Four of these hook a carrier onto a shaker platform: two fixed at one end, two on a sprung slide at the other. That makes 6,000 a year. Sizes run from the seat, downwards, and from the hook's axis.
- Platform top: 2.3 mm below the seat. Its end face is 6.3 mm from the axis when latched, with a 0.8 mm land, then a 45° undercut 3 mm deep.
- Each hook is pressed against the undercut with 28 N and must pull the carrier down.
- The sprung pair withdraws only 3.2 mm, which must free the platform at both ends.
- When the carrier is pressed on, the platform's edge must push the sprung hooks aside.
- Cheeks stand 7.7 mm to the side of the axis.
- Each is held by one M3 screw from below.
- Nothing may reach lower than 12.5 mm. Greased, 100 °C.

A round hook works at any angle about its screw, so it needs no keying and can be turned from bar. The same piece serves at both ends.

Its 45° cone matches the undercut and turns 28 N sideways into about 28 N downwards, before friction. The crest is 15 mm in diameter, 0.2 mm clear of each cheek, and reaches 1.2 mm under the platform. Both ends together need 2.4 mm, so a withdrawal of 3.2 mm leaves 0.8 mm. The 10 mm neck stays clear of the land.

Below the crest a lead-in cone narrows by 2 mm over 6 mm, about 18°. The platform's edge rides up it and pushes the sprung pair back. A 1.2 mm chamfer at the tip catches a carrier that is slightly out of place.

The cones rub at every change, so the steel is 420 stainless, hardened, with the seat ground. A counterbore sinks the screw head.

The model, in FreeCAD:

```python
"""Thrust head. A 45 degree cone that hooks under the platform, and a lead-in cone below it; origin on its seat. Also the fixed nose."""

import FreeCAD as App
import Part
from FreeCAD import Vector

FLANGE_T = 6
SEAT_Z = 21.8
FACE_Z = 10.2
M3_CLEAR = 3.4
M3_BORE = 6
PLATFORM_LAND = 0.8
HOOK = 1.2
SLIDE_T = 3
SLIDE_PLAY = 0.3
HEAD_D = 15
NECK_D = 10
HEAD_LAND = 0.3
HEAD_GRIP = 5.2
HEAD_LEAD, HEAD_LEAD_L, HEAD_CHAMFER = 2, 6, 1.2  # the cone cocks the springs; the chamfer draws a misplaced carrier home
FLANGE_Z = SEAT_Z - FLANGE_T
BUSH_H = SLIDE_T + SLIDE_PLAY
SLIDE_Z = FLANGE_Z - BUSH_H
CREST_H = SLIDE_Z - FACE_Z + PLATFORM_LAND + HOOK
NECK_H = CREST_H - (HEAD_D - NECK_D) / 2
HEAD_H = CREST_H + HEAD_LAND + HEAD_LEAD_L + HEAD_CHAMFER

neck, crest, lead = NECK_D / 2, HEAD_D / 2, HEAD_D / 2 - HEAD_LEAD
points = [(0, 0), (0, -HEAD_H), (lead - HEAD_CHAMFER, -HEAD_H), (lead, HEAD_CHAMFER - HEAD_H), (crest, -CREST_H - HEAD_LAND), (crest, -CREST_H),
          (neck, -NECK_H), (neck, 0), (0, 0)]
profile = Part.Face(Part.makePolygon([Vector(x, 0, z) for x, z in points]))
head = profile.revolve(Vector(0, 0, 0), Vector(0, 0, 1), 360)

bottom = Vector(0, 0, -HEAD_H)
head = head.cut(Part.makeCylinder(M3_BORE / 2, HEAD_H - HEAD_GRIP, bottom))
head = head.cut(Part.makeCylinder(M3_CLEAR / 2, HEAD_H, bottom))

result = head
Part.show(result)
```
